Wafers lie on a tray on a heated electrode that carries RF at up to 400 °C. Three pins rise through the electrode and lift the tray for the robot.

Heights count from the chamber's underside. The pins stand loose in a lifting ring, in sockets of 5 mm diameter whose floors are at 33.5 mm when the ring is down. They pass an earthed shield and then the electrode, both with 7 mm holes. The electrode's holes move 0.6 mm outward when hot. Its top is at 93 mm; lowered pins must stay 2 mm below that. The stroke is 20 mm.

Together the three carry 0.5 kg. They meet oxygen and fluorocarbon plasma, and come out by hand for wet cleaning. They must not connect the electrode to earth. 36 a year.

The pin runs from a live electrode to earthed metal, hot and in fluorine plasma. Plastics fail at 400 °C, and any metal would short the RF. Alumina insulates, stands both plasmas and can be wet cleaned.

The length follows from the heights: 93 − 2 − 33.5 = 57.5 mm. The diameter is 4.9 mm, so the pin drops into its 5 mm socket and lifts out without tools. In the 7 mm hole that leaves 1.05 mm all round when cold. On one side 0.45 mm remains when the electrode is hot, less whatever the pin leans in its socket; the hole then steadies it.

Strength is no issue, with under 2 N on each pin along its axis.

Ceramic is best kept simple, so this is a plain cylinder, pressed, fired oversize and ground. Both ends have a 0.6 mm chamfer, which protects the edges from chipping. The ends are alike, so it cannot be fitted upside down.

CAD program (FreeCAD, mm):

```python
"""Lift pin. Its foot is at z = 0, which lies 33.5 above the chamber's underside when the ring is down."""

import FreeCAD as App
import Part
from FreeCAD import Vector


def make_dowel(d, length):
    pin = Part.makeCylinder(d / 2, length)
    rims = [e for e in pin.Edges if isinstance(e.Curve, Part.Circle)]
    return pin.makeChamfer(0.6, rims)


STAGE_V = 93
PIN_TOP = STAGE_V - 2
LIFT_RING_V = 32
LIFT_PIN_D = 5


def make_lift_pin():
    return make_dowel(LIFT_PIN_D - 0.1, PIN_TOP - LIFT_RING_V - 1.5)


result = make_lift_pin()
Part.show(result)
```
